Four quadcopter arms, 3 mm thick, are squeezed between a 1.5 mm deck above and the plate I need from you below. Measure from the centre between the motors, which sit at (±108.8, ±88.1). The arms are 24 mm wide and 25° off the cross axis; support each to 83 mm from its motor.

M3 screws with lock nuts come through at (±24.7, ±56.6) and (±30.6, ±43.9), and M3 post screws at (±24, ±41.5).

From below, a 5.7 mm screw head and key must reach the deck's board holes, on a 30.5 mm square and in slots for 40 to 45 mm squares. Keep its wire openings clear: 11 mm round at (0, -10.5), and a triangle about 20 mm wide between y 7 and 12.6, where a 16 mm passage will do. A 20 mm strap passes at (±21.5, 0).

Each motor lifts 11 N. Keep it light; we build 3,000 a year.

Clamping arms calls for a flat, stiff plate, and the access list decides where it can be solid. I rout it from 1.5 mm carbon-epoxy sheet, 128 mm long, with a 56 mm waist and four lobes whose outer edges are square to the arms.

Ribs 7.5 mm wide run in line with the arms and meet an 8 mm spine. The spine forks round two 16 x 12 mm wire ways. Every board hole has 6.5 mm of clear width below it, so the side windows grow slanted bays towards the edge.

Beside two M3 holes in the spine, those bays leave the weakest sections, about 9 mm in all at y ±23. The front pair's 22 N acts 65 mm away. Taken as a couple between plates 4.5 mm apart, that is 320 N, or 24 MPa over 9 × 1.5 mm. The sheet bears 500 MPa, so I accept the thin strips for the sake of access.

The strap slots are 21 mm long.

The model, in CadQuery:

```python
"""Clamp plate."""

from math import cos, radians, sin, sqrt, tan
import cadquery as cq

PLATE_T = 1.5
SCREW_HOLE = 3.2  # M3 clearance
LEAD_IN = 0.3  # at the upper mouths of the screw holes
WHEELBASE, DIAGONAL_ANGLE = 280, 39
MOTOR_X = WHEELBASE / 2 * cos(radians(DIAGONAL_ANGLE))
MOTOR_Y = WHEELBASE / 2 * sin(radians(DIAGONAL_ANGLE))
SWEEP = 25  # of each arm from the cross axis
BODY_W = 56
POST_X = 24
POST_Y = 41.5
ROOT_SCREW_X, ROOT_SCREW_PITCH = -89.5, 14
LOBE_X, LOBE_Y, LOBE_R = -83, -13.2, 1  # the lobe's corner, in the arm's axes
LOBE_START = 27.5  # where it leaves the side of the plate
STRAP_X, STRAP_W = 21.5, 3
RECESS, RECESS_X, RECESS_RAMP, RECESS_R = 3.5, 12, 6.5, 6  # the hollow between the ears at each end
STACK_PITCH = 30.5  # standard flight controller square, M3
BOARD_PITCH = (40, 45)  # larger controller and distribution boards, M3
WIRE_HOLE_Y = -10.5
CLAMP_END = 64  # half the plate's length
SPINE_W, RIB_W = 8, 7.5
CLAMP_BAR, CLAMP_WINDOW_END, CLAMP_WINDOW_R = 9, 51.5, 2.2
ACCESS_W, ACCESS_R, ACCESS_BLEND = 6.5, 3, 1  # an M3 head and its key pass under every board hole and slot of the deck
CLAMP_RAIL_X = (STACK_PITCH + ACCESS_W) / 2
WIRE_WAY_W, WIRE_WAY_L, WIRE_WAY_RIM = 16, 12, 4.5  # under the deck's two wire openings
CLAMP_STRAP_L = 21  # for a 20 mm battery strap
SPINE_HOLE_Y = 23
QUARTERS = [(1, -1), (-1, -1), (-1, 1), (1, 1)]
ARM_PLACES = [
    cq.Location((sx * MOTOR_X, sy * MOTOR_Y, 0), (0, 0, 1), sy * (90 - sx * (90 - SWEEP)))
    for sx, sy in QUARTERS
]
ROOT_SCREWS = [
    (arm * cq.Location((ROOT_SCREW_X, s * ROOT_SCREW_PITCH / 2, 0))).toTuple()[0]
    for arm in ARM_PLACES
    for s in (1, -1)
]
ROOT_POSTS = [(sx * POST_X, sy * POST_Y) for sx, sy in QUARTERS]
LOBE = cq.Vector((ARM_PLACES[-1] * cq.Location((LOBE_X, LOBE_Y, 0))).toTuple()[0])
LOBE_END = LOBE.y + (LOBE.x - BODY_W / 2) / tan(radians(SWEEP))


def about_y(half):
    """Corners of a figure that is symmetric about the y axis."""
    return half + [(-x, y, r) for x, y, r in reversed(half) if x]


def rounded(corners):
    """A polygon, as thick as the plate, with a radius of its own at each corner."""
    figure = cq.Workplane("XY").polyline([(x, y) for x, y, _ in corners]).close().extrude(PLATE_T)
    for x, y, radius in corners:
        figure = figure.edges(cq.selectors.NearestToPointSelector((x, y, PLATE_T / 2))).fillet(radius)
    return figure


def rib_edge(x, side):  # the ribs run in line with the arms
    return MOTOR_Y - (MOTOR_X - x) * tan(radians(SWEEP)) + side * RIB_W / 2 / cos(radians(SWEEP))


ear_x = BODY_W / 2 + (LOBE_END - CLAMP_END) * tan(radians(SWEEP))
quarter = [
    (BODY_W / 2, LOBE_START, 2),
    (LOBE.x, LOBE.y, LOBE_R),
    (ear_x, CLAMP_END, 1),
    (RECESS_X + RECESS_RAMP, CLAMP_END, RECESS_R),
    (RECESS_X, CLAMP_END - RECESS, RECESS_R),
]
fork_x, fork_y = CLAMP_RAIL_X - ACCESS_W, abs(WIRE_HOLE_Y) + WIRE_WAY_L / 2 + WIRE_WAY_RIM  # the spine forks round the wire ways
reach, slant = BOARD_PITCH[1] / 2, ACCESS_W / sqrt(2)
bay = [
    (CLAMP_RAIL_X, CLAMP_RAIL_X - slant, ACCESS_BLEND),
    (reach + slant, reach, ACCESS_R),
    (reach, reach + slant, ACCESS_R),
    (CLAMP_RAIL_X, CLAMP_RAIL_X + slant, ACCESS_BLEND),
]  # on the diagonal, under a board slot
side_window = bay + [(x, y, CLAMP_WINDOW_R) for x, y in (
    (CLAMP_RAIL_X, rib_edge(CLAMP_RAIL_X, -1)), (SPINE_W / 2, rib_edge(SPINE_W / 2, -1)), (SPINE_W / 2, fork_y),
    (fork_x, fork_y), (fork_x, CLAMP_BAR), (CLAMP_RAIL_X, CLAMP_BAR))]
end_window = [(0, rib_edge(0, 1)), ((CLAMP_WINDOW_END - rib_edge(0, 1)) / tan(radians(SWEEP)), CLAMP_WINDOW_END)]

plate = rounded(about_y([(x, -y, r) for x, y, r in reversed(quarter)] + quarter))

# side and end windows, wire ways and strap slots
for sx, sy in QUARTERS:
    plate = plate.cut(rounded([(sx * x, sy * y, r) for x, y, r in side_window]))
for sy in (1, -1):
    plate = plate.cut(rounded(about_y([(x, sy * y, CLAMP_WINDOW_R) for x, y in end_window])))
wire_ways = (
    cq.Workplane("XY")
    .pushPoints([(0, WIRE_HOLE_Y), (0, -WIRE_HOLE_Y)])
    .rect(WIRE_WAY_W, WIRE_WAY_L)
    .extrude(PLATE_T)
    .edges("|Z")
    .fillet(CLAMP_WINDOW_R)
)
strap_slots = (
    cq.Workplane("XY")
    .pushPoints([(STRAP_X, 0), (-STRAP_X, 0)])
    .slot2D(CLAMP_STRAP_L, STRAP_W, 90)
    .extrude(PLATE_T)
)
plate = plate.cut(wire_ways).cut(strap_slots)

result = (
    plate.faces(">Z")
    .workplane(origin=(0, 0, PLATE_T))
    .pushPoints([*ROOT_SCREWS, *ROOT_POSTS, (0, SPINE_HOLE_Y), (0, -SPINE_HOLE_Y)])
    .cskHole(SCREW_HOLE, SCREW_HOLE + 2 * LEAD_IN, 90)
)
```
